A steel clamp screw presses down on a busbar at up to 1.2 kV, and something insulating has to sit between them. Heights are from the product's base.
- Screw: vertical, 4 mm thread, ending in a flat point 3.3 across and 2.5 long; 450 N at full torque. It turns while the bar stands still.
- Tallest bar: top at z = 46.35. It must pass under the raised screw.
- Above: the screw's boss, with a recess 7.4 across whose floor is at z = 53.2.
- Beside: the housing's face, 4 mm from the screw's axis.
- Insulation: 6 kV for a minute; aim for 14 mm over the surface from bar to screw.
- It is fitted from below after the screw and must not fall off.
- Service at -5 to 50 °C. Each product has two: 200,000 a year.

The screw's point bears on the cap's floor with 450 N / 8.55 mm² = 53 MPa, so the material is glass-filled, flame-retardant PA6, with 2.5 mm of solid floor.

Height is limited by the tallest bar and the boss: 53.2 - 46.35 = 6.85 mm. The cap is 6.5 high and 7 across. The path from bar to screw is then 6.5 up the side and 1.4 across the rim, about 8 mm. That misses the 14 mm aim, so the screw may be turned only with the bar dead.

The bore is 3.5, clear of the 3.3 point. Three crush ribs at 3.1 grip it, so the cap stays on but the screw can turn in it, and the stiff wall is not stretched all round. A short cone leads the point in, and the 4.2 mm mouth clears the thread. The cap is moulded with 0.6° of draft outside.

The part in build123d (millimetres):

```python
"""Pressure cap, mouth up; z = 0 is its underside, which presses on the bar, not the product's base."""

from build123d import *

DRAFT, PLAY = 0.6, 0.1
HANG = (Align.CENTER, Align.CENTER, Align.MAX)
LEAD_IN = 1
SCREW_D = 4
CAP_D = 7
CAP_H = 6.5
POINT_L = 2.5
CAP_FLOOR = 2.5
CAP_BORE = 3.5
CRUSH_RIBS, CRUSH_D = 3, 3.1


def drafted(part, amount, angle=DRAFT, mode=Mode.ADD):
    """Extrudes the part's open sketch, with walls that lean in by the angle."""
    plane = part.pending_face_planes[0]
    prisms = extrude(amount=amount, mode=Mode.PRIVATE).solids()
    lean = angle if amount > 0 else -angle
    add([p.draft(p.faces() - p.faces().filter_by(plane), plane, lean) for p in prisms], mode=mode)


with BuildPart() as cap:
    with BuildSketch(Plane.XY.offset(CAP_H)):
        Circle(CAP_D / 2)
    drafted(cap, -CAP_H)
    fillet(cap.edges().sort_by(Axis.Z)[0], 0.4)
    with Locations((0, 0, CAP_H)):
        Hole(SCREW_D / 2 + PLAY, CAP_H - CAP_FLOOR - POINT_L)
    # The bore clears the dog point; only crush ribs grip it, so that the glass-filled wall is not stretched
    with BuildSketch(Plane.XY.offset(CAP_FLOOR)):
        Circle(CAP_BORE / 2)
        with PolarLocations(CRUSH_D / 2, CRUSH_RIBS):
            Rectangle(CAP_BORE, CAP_BORE, rotation=-45, align=Align.MIN, mode=Mode.SUBTRACT)
    extrude(amount=POINT_L, mode=Mode.SUBTRACT)
    with Locations((0, 0, CAP_FLOOR + POINT_L)):
        Cone(CRUSH_D / 2 - PLAY, CAP_BORE / 2 + PLAY, LEAD_IN / 2, align=HANG, mode=Mode.SUBTRACT)

result = cap.part
```
